A tool carriage runs along an arm and ends at a rubber buffer. This bracket holds the limit switch that must trip 90 mm before the buffer is touched.

Datum: the steel seat that also holds the buffer.
- The buffer stands 30 mm off the seat.
- The switch is an M12×1 threaded sensor, 35 mm long, with a 4 mm lock nut. It looks up at a steel cam that passes 3 mm above its face. The gap must be adjustable.
- The arm's side and the carriage's inner face are 64.5 mm apart; the switch's axis is 35 mm from the arm's side. Guide blocks lie 62 mm below the sensor's face and lower.
- It should survive a 200 N knock at its free end.
- Wood dust, frequent starts and stops. 240 a year.

The switch has to sit 30 + 90 = 120 mm from the seat, and that distance sets the part. A piece of S235 flat bar, 30 × 12 mm, is sawn to 138 mm, which leaves 18 mm of bar beyond the switch's axis. It is welded to the seat by its end.

One tapped M12×1 hole holds the sensor. Twelve turns of thread carry it, and turning it sets the 3 mm gap before the lock nut is tightened. No slots or second plate are needed.

The bar is 30 mm wide, so it keeps 20 mm from the arm's side and 14.5 mm from the moving carriage. A 200 N knock at the end gives 200 × 138 / 720 = 38 MPa at the weld, so it won't bend out of adjustment.

The model, in FreeCAD:

```python
"""Arm switch bracket."""

import FreeCAD as App
import Part
from FreeCAD import Vector

Z = Vector(0, 0, 1)
BUFFER_L = 30
OVERTRAVEL = {"X": 130, "Y": 90}
SWITCH_AT = {axis: BUFFER_L + way for axis, way in OVERTRAVEL.items()}


def slab(xs, ys, zs):
    """A block between limits."""
    size = [abs(b - a) for a, b in (xs, ys, zs)]
    return Part.makeBox(*size, Vector(min(xs), min(ys), min(zs)))


def about(size, middle=0):
    return (middle - size / 2, middle + size / 2)


def rods(d, points, way, length):
    """Round bodies that start at the points and run along way."""
    return [Part.makeCylinder(d / 2, length, Vector(*p), way) for p in points]


def holes(shape, d, points, way, depth):
    return shape.cut(rods(d, points, way, depth))


axis = "Y"

bracket = slab((0, SWITCH_AT[axis] + 18), about(30), (-12, 0))
bracket = holes(bracket, 12, [(SWITCH_AT[axis], 0, 0)], -Z, 12)

result = bracket
Part.show(result)
```
